When a pool robot is lifted out, the water in its hull must run off through the floor. In use, the pump holds the hull under suction and these drains must stay shut. Each of the two drains needs a valve without any outside control, 10,000 a year.

- The hull's floor is flat and 4 mm thick, with its underside 16 mm above the ground.
- Each drain has a central hole of 6 mm, and round it six holes of 11 mm on a radius of 15.5 mm.
- Suction acts from above the floor. On lifting, up to 200 mm of water stands on it.
- It is fitted by hand from below and must stay in when the robot is carried.
- Chlorinated or salt water, with fine sand.

An umbrella valve does this in one piece: a soft disc under the floor, held by a stem through the central hole. Suction pulls the disc up against the floor. On lifting, 200 mm of water gives 2 kPa, which on six holes of 95 mm² is about 1.1 N, and this bends the rim down.

The disc is 54 mm across. The holes reach out to a radius of 21 mm, so a 6 mm land is left to seal on. It thins from 2.5 mm near the stem to 1 mm at the rim, so that the rim yields first. It hangs 2.5 mm below the floor and stays well off the ground.

The 6 mm stem ends in a 7.2 mm barb, which is pulled through by hand and then sits on the floor's upper face. The barb alone would leave nothing to pull: its taper is only 3.8 mm long, and when the barb meets the hole the taper's end is still 1.5 mm below the floor's upper face. Pushed from below, the soft stem swells and tends to stick. So the taper runs on into a tail 3.6 mm thick and 15 mm long. When the barb meets the hole, 13.5 mm of the tail stands above the floor. It is gripped there, and cut off once the barb is through.

Silicone stays soft in pool water. It is compression-moulded, and soft enough for the barb to be stripped from the tool.

The part in build123d (millimetres):

```python
"""Drain flap. An umbrella under the floor: suction holds it shut, and the water's weight opens it on lifting"""

from build123d import *

HULL_WALL = 4  # the chassis
FLOOR_Z = 16
DRAIN_D = 54
TAIL_D, TAIL_L = 3.6, 15  # pulls the barb through from above, and is then cut off

floor = FLOOR_Z + HULL_WALL
with BuildPart() as flap:
    with BuildSketch(Plane.XZ):
        Polygon((0, FLOOR_Z - 2.5), (6, FLOOR_Z - 2.5), (DRAIN_D / 2, FLOOR_Z - 1), (DRAIN_D / 2, FLOOR_Z), (3, FLOOR_Z), (3, floor), (3.6, floor + 0.1),
                (3.6, floor + 0.7), (TAIL_D / 2, floor + 4.5), (TAIL_D / 2, floor + 4.5 + TAIL_L), (0, floor + 4.5 + TAIL_L), align=None)
    revolve(axis=Axis.Z)

result = flap.part
```
